- Joins a 240 mm² copper cable core to a bushing contact: 630 A, and 23 kA for 2 s. Allow 143 A·√s per mm² for the fault.
- Datum: bushing axis x crosses cable axis z at 0, cable below.
- Contact face at x = 14, with an M16 stud on the x axis.
- A Ø37 washer clamps from behind with 21 kN.
- The core needs a 21.5 mm bore for the standard crimping dies.
- Way in, from below: bore Ø51, then a throat 43.5 wide between x = 1.5 and 14, then a chamber Ø44 round the x axis. Its roof is the stop that sets the stud hole on axis.
- The throat's rear lip, at x = 1.5 and z = -38, takes its voltage from this part by touch.
- The cable adapter ends at z = -114; stay above it.
- Needed: 30,000 a year.

The fault needs 23,000 × √2 / 143 = 227 mm² of copper. Round a 21.5 mm bore, a tube of 28 by 3.25 mm has 253 mm². A 27 mm tube has only 210.

Pressing the tube flat makes the palm from the same piece: two walls, 6.5 mm thick. Half the tube's mean girth plus a wall would make it 42.1 mm wide, but that takes 274 mm² of copper, and the tube has only 253. So the width is 253 / 6.5 = 38.9 mm, with the edges pressed square. That still bears the whole Ø37 washer, and slides through the throat with 4.6 mm to spare. It is pressed to one side, which puts its face on the contact at x = 14 while the barrel stays on the cable's axis.

The palm's end is rounded at R22 to sit against the chamber's roof, with the 17 mm hole then on the stud. Under the washer the pressure is 21,000 / 848 mm² = 25 MPa.

The slope between barrel and palm reaches x = 0.5 at the lip and presses 1 mm into it. The barrel ends at z = -107, 7 mm above the adapter, because crimping lengthens it. With the usual allowance of 10%, its 46.4 mm grow to 51 mm and stop at z = -111.6, still 2.4 mm above the adapter. A barrel that ended at z = -112 would grow by 5 mm and run 3 mm past the adapter's end. Tin protects the contact face.

The part in FreeCAD (millimetres):

```python
"""Cable lug."""

import math
import FreeCAD as App
import Part
from FreeCAD import Vector

TUBE_D, TUBE_WALL = 28, 3.25
PALM_T, PALM_W = 2 * TUBE_WALL, math.pi * (TUBE_D - TUBE_WALL) / 2  # all the tube's copper, pressed square
PALM_ROOT, PALM_R, PALM_HOLE = -27, 22, 17
BARREL_TOP, BARREL_END = PALM_ROOT - 1.2 * TUBE_D, -107  # crimping lengthens the barrel by a tenth
CONTACT_X = TUBE_D / 2
UP = Vector(0, 0, 1)


def rounded_rectangle(x, z, thick, wide, corner):
    """A wire about (x, 0, z), counterclockwise from its +x side."""
    u, v = thick / 2 - corner, wide / 2 - corner
    centres = [(u, v), (-u, v), (-u, -v), (u, -v)]
    arcs = [Part.makeCircle(corner, Vector(x + cx, cy, z), UP, 90 * i, 90 * i + 90)
            for i, (cx, cy) in enumerate(centres)]
    edges = []
    for i, arc in enumerate(arcs):
        edges += [Part.makeLine(arcs[i - 1].Vertexes[-1].Point, arc.Vertexes[0].Point), arc]
    return Part.Wire(edges)


def flattened(d, flats, x):
    """A round bar of diameter d that runs into a flat one through (z, thick, wide, corner) about x."""
    turns = [quarter + side for quarter in range(0, 450, 90) for side in (-4, 4)][:9]
    barrel = Part.makeCylinder(d / 2, BARREL_TOP - BARREL_END, Vector(0, 0, BARREL_END))
    # The last round again, with an arc for each side and corner of the flat
    sections = [Part.Wire([Part.makeCircle(d / 2, Vector(0, 0, BARREL_TOP), UP, a, b)
                           for a, b in zip(turns, turns[1:])])]
    for z, thick, wide, corner in flats:
        sections.append(rounded_rectangle(x, z, thick, wide, corner))
    return barrel.fuse(Part.makeLoft(sections, True, True))


bore, palm_x = TUBE_D - 2 * TUBE_WALL, CONTACT_X - PALM_T / 2
lug = flattened(TUBE_D, [(z, PALM_T, PALM_W, 0.3) for z in (PALM_ROOT, PALM_R + 1)], palm_x)
lug = lug.cut(flattened(bore, [(PALM_ROOT - 0.7, 0.15, PALM_W - PALM_T, 0.05)], palm_x))

# Round end of the palm, and its hole
arc = Part.Arc(Vector(0, -PALM_R, 0), Vector(0, 0, PALM_R), Vector(0, PALM_R, 0)).toShape()
surround = Part.makePolygon([
    Vector(0, PALM_R, 0),
    Vector(0, 1.5 * PALM_R, 0),
    Vector(0, 1.5 * PALM_R, 2 * PALM_R),
    Vector(0, -1.5 * PALM_R, 2 * PALM_R),
    Vector(0, -1.5 * PALM_R, 0),
    Vector(0, -PALM_R, 0),
])
outside = Part.Face(Part.Wire([arc] + surround.Edges)).extrude(Vector(TUBE_D, 0, 0))
hole = Part.makeCylinder(PALM_HOLE / 2, TUBE_D, Vector(0, 0, 0), Vector(1, 0, 0))
lug = lug.cut(outside).cut(hole)

result = lug
Part.show(result)
```
